- Outer layer of a soft pad that sits between a thigh strap and the wearer's leg, in a walking exoskeleton.
- Covers a foam pad whose outer face measures 156 × 64 mm, with corners of 29 mm radius. The pad is preformed: 8 mm straight, then a curve of about 60 mm radius.
- A 25 mm strap runs lengthwise over this layer and slides on it when the cuff is adjusted.
- A small tape bridge that holds the pad on the strap is sewn to this layer.
- Load: the thigh presses with up to 400 N through the pad onto the strap.
- Sweat, rubbing and washing.
- 40 a year.

Foam alone would tear at the bridge's seams and wear under the sliding strap, so a woven cloth takes both. It is 0.6 mm thick, which still follows the 60 mm curve without stiffening the pad.

It is cut about 151 × 58 mm, so that some 3 mm of foam shows all round. The cloth's edge and its seam then stay back from the pad's rim, where they could rub the skin. The corners have a 26 mm radius, 3 mm less than the pad's, which keeps that border even and lets the seam run round without a sharp turn.

The piece is plain, without holes. It is cut flat to a pattern and takes its curve from the pad when sewn.

The model, in build123d:

```python
"""Large pad facing."""

import math
from collections import namedtuple
from itertools import accumulate
from build123d import *

def sin(angle):
    return math.sin(math.radians(angle))


def cos(angle):
    return math.cos(math.radians(angle))


def polar(radius, angle):
    return radius * cos(angle), radius * sin(angle)


CLEARANCE = {3: 3.4, 4: 4.5, 5: 5.5, 6: 6.6}
Strip = namedtuple("Strip", "start heading steps thick width")
CUFF_SIZES = {"large": (69, 64, 38, 69), "medium": (57, 58, 50, 31), "small": (49, 52, 38, 49)}
CUFF_W = 40
CUFF_FLAT = 28
CUFF_SCREW = 14
BAND_T = 3
WING_L, BAND_WRAP = 14, 80
WEBBING_T = 1.5
LAP_GAP = 0.1
FACING_T = 0.6
PAD_SEAM = 3
BUCKLE_T, BUCKLE_SCREW = 1, 8  # from the band's end
BUCKLE_FOLD = 13.7


def rounded(corners):
    """A closed outline through corners (x, y, radius)."""
    with BuildSketch() as outline:
        area = sum(a[0] * b[1] - b[0] * a[1] for a, b in zip(corners, corners[1:] + corners[:1]))
        Polygon(*[corner[:2] for corner in corners][::1 if area > 0 else -1], align=None)
        for x, y, radius in corners:
            if radius:
                fillet(outline.vertices().sort_by_distance((x, y, 0))[0], radius)
    return outline.sketch


def k_factor(strip, radius):
    return 0.38 if radius <= strip.thick else 0.43 if radius <= 3 * strip.thick else 0.5


def stations(strip):
    """Where each step begins in the flat, and where the last one ends."""
    marks = [0]
    for step in strip.steps:
        bent = isinstance(step, tuple)
        marks.append(marks[-1] + (math.radians(abs(step[0])) * (step[1] + k_factor(strip, step[1]) * strip.thick) if bent else step))
    return marks


def on_strip(strip, s, z=0, depth=0):
    """The plane at a place of the flat: x along the strip, z into its thickness."""
    at, marks = Pos(strip.start) * Rot(0, 0, strip.heading), stations(strip)
    at *= Pos(min(s, 0), 0)
    for step, begin, end in zip(strip.steps, marks, marks[1:]):
        share = min(max((s - begin) / (end - begin), 0), 1)
        if isinstance(step, tuple):
            radius = step[1] + strip.thick if step[0] > 0 else -step[1]
            at *= Pos(0, radius) * Rot(0, 0, step[0] * share) * Pos(0, -radius)
        else:
            at *= Pos(step * share, 0)
    return Plane(at * Pos(max(s - marks[-1], 0), depth, z) * Rot(-90, 0, 0))


def strip_section(strip):
    marks = stations(strip)
    spans = list(zip(strip.steps, marks, marks[1:]))
    with BuildSketch() as section:
        with BuildLine():
            for depth in (0, strip.thick):
                for step, begin, end in spans:
                    points = [on_strip(strip, s, 0, depth).origin for s in (begin, (begin + end) / 2, end)]
                    ThreePointArc(*points) if isinstance(step, tuple) else Line(points[0], points[2])
            for s in (0, marks[-1]):
                Line(on_strip(strip, s).origin, on_strip(strip, s, 0, strip.thick).origin)
        make_face()
    return section.sketch


def wrapped(strip, outline):
    """A flat outline laid round a strip, with its edges square to the face."""
    def section(s):
        heights = []
        for edge in outline.edges():
            a, b = sorted((edge @ 0, edge @ 1), key=lambda p: p.X)
            if b.X - a.X > 1e-3 and a.X - 1e-4 <= s <= b.X + 1e-4:
                if edge.geom_type == GeomType.LINE:
                    heights.append(a.Y + (b.Y - a.Y) * (s - a.X) / (b.X - a.X))
                else:
                    centre = edge.arc_center
                    heights.append(centre.Y + math.copysign(math.sqrt(max(edge.radius ** 2 - (s - centre.X) ** 2, 0)), (edge @ 0.5).Y - centre.Y))
        plane = on_strip(strip, s)
        return [plane.from_local_coords((0, -z, depth)) for z, depth in ((min(heights), 0), (max(heights), 0), (max(heights), strip.thick), (min(heights), strip.thick))]

    marks = sorted([*stations(strip), *[v.X for v in outline.vertices()]])
    marks = marks[:1] + [b for a, b in zip(marks, marks[1:]) if b - a > 0.01]
    faces = [Face(Wire.make_polygon(section(s))) for s in (marks[0], marks[-1])]
    for begin, end in zip(marks, marks[1:]):
        sections = [section(begin + (end - begin) * (1 - cos(angle)) / 2) for angle in range(0, 181, 10)]
        run = [0, *accumulate(max((p - q).length for p, q in zip(a, b)) for a, b in zip(sections, sections[1:]))]
        rails = [Edge.make_spline(list(points), parameters=run) for points in zip(*sections)]
        faces += [Face.make_surface_from_curves(a, b) for a, b in zip(rails, rails[1:] + rails[:1])]
    return Solid(Shell(faces))


def bent(strip, holes=(), outline=None):
    """A strip as bent, with holes (along, across, diameter, and a slot's travel), and trimmed square to its face along an outline of the flat."""
    with BuildPart() as part:
        if outline is None:
            extrude(strip_section(strip), amount=strip.width / 2, both=True)
        else:
            add(wrapped(strip, outline))
        for s, z, d, *travel in holes:
            with BuildSketch(on_strip(strip, s, z, strip.thick / 2)):
                SlotCenterToCenter(*travel, d) if travel else Circle(d / 2)
            extrude(amount=strip.thick / 2 + 0.5, both=True, mode=Mode.SUBTRACT)
    return part.part


def turn_back(way, slant, gap=2 * WEBBING_T):
    """The steps of webbing that folds round a bar and comes down onto itself, and the length that the coming down takes."""
    span = (gap - LAP_GAP) / (1 - cos(slant))
    radius = (span - WEBBING_T) / 2
    return [(way * 180, gap / 2), (way * slant, radius), (-way * slant, radius)], span * sin(slant)


def cuff_screws(*places):
    return [(0, place + way * CUFF_SCREW) for place in places for way in (-1, 1)]


def cuff_band(size):
    """From behind the leg, past the bar, to the wing in front; each end carries a buckle."""
    radius, _, *wing = CUFF_SIZES[size]
    start = Vector(-CUFF_FLAT / 2, radius + BAND_T) + Vector(polar(radius + BAND_T, 270 - BAND_WRAP)) - Vector(polar(WING_L, -BAND_WRAP))
    strip = Strip((start.X, start.Y), -BAND_WRAP, [WING_L, (BAND_WRAP, radius), CUFF_FLAT, tuple(wing), WING_L], BAND_T, CUFF_W)
    return strip, [(stations(strip)[2] + CUFF_FLAT / 2, z, CLEARANCE[4]) for _, z in cuff_screws(0)]


def buckle_screws(band):
    return BUCKLE_SCREW, stations(band)[-1] - BUCKLE_SCREW


BUCKLE_TURN, BUCKLE_REACH = turn_back(1, 30)


def strap_arcs(size):
    """Centre, inner radius and angle of the strap's arcs behind and in front of the leg."""
    band, (radius, _, wing_angle, _) = cuff_band(size)[0], CUFF_SIZES[size]
    inner_side, arcs = 2 * (radius + BAND_T) + WEBBING_T, []
    for screw, way, angle in zip(buckle_screws(band), (-1, 1), (BAND_WRAP, wing_angle)):
        end = on_strip(band, screw + way * (BUCKLE_FOLD + BUCKLE_REACH), 0, WEBBING_T - BUCKLE_T / 2).origin
        outer = (inner_side - end.Y) / (1 + cos(angle))
        arcs.append((Vector(end.X - way * outer * sin(angle), inner_side - outer), outer - WEBBING_T, 180 - angle))
    return arcs


def pad_layer(size, inset, thick, border):
    centre, radius, angle = strap_arcs(size)[1]
    radius, half = radius - inset - thick, CUFF_SIZES[size][1] / 2 - border
    strip = Strip((centre.X - 8 + border, centre.Y + radius), 0, [8 - border, (math.degrees(border / radius) - angle, radius)], thick, 2 * half)
    length, corner = stations(strip)[-1], 0.9 * half
    return strip, [], rounded([(0, -half, corner), (length, -half, corner), (length, half, corner), (0, half, corner)])


def pad_facing(size):
    return pad_layer(size, 0, FACING_T, PAD_SEAM)


size = "large"

result = bent(*pad_facing(size))
```
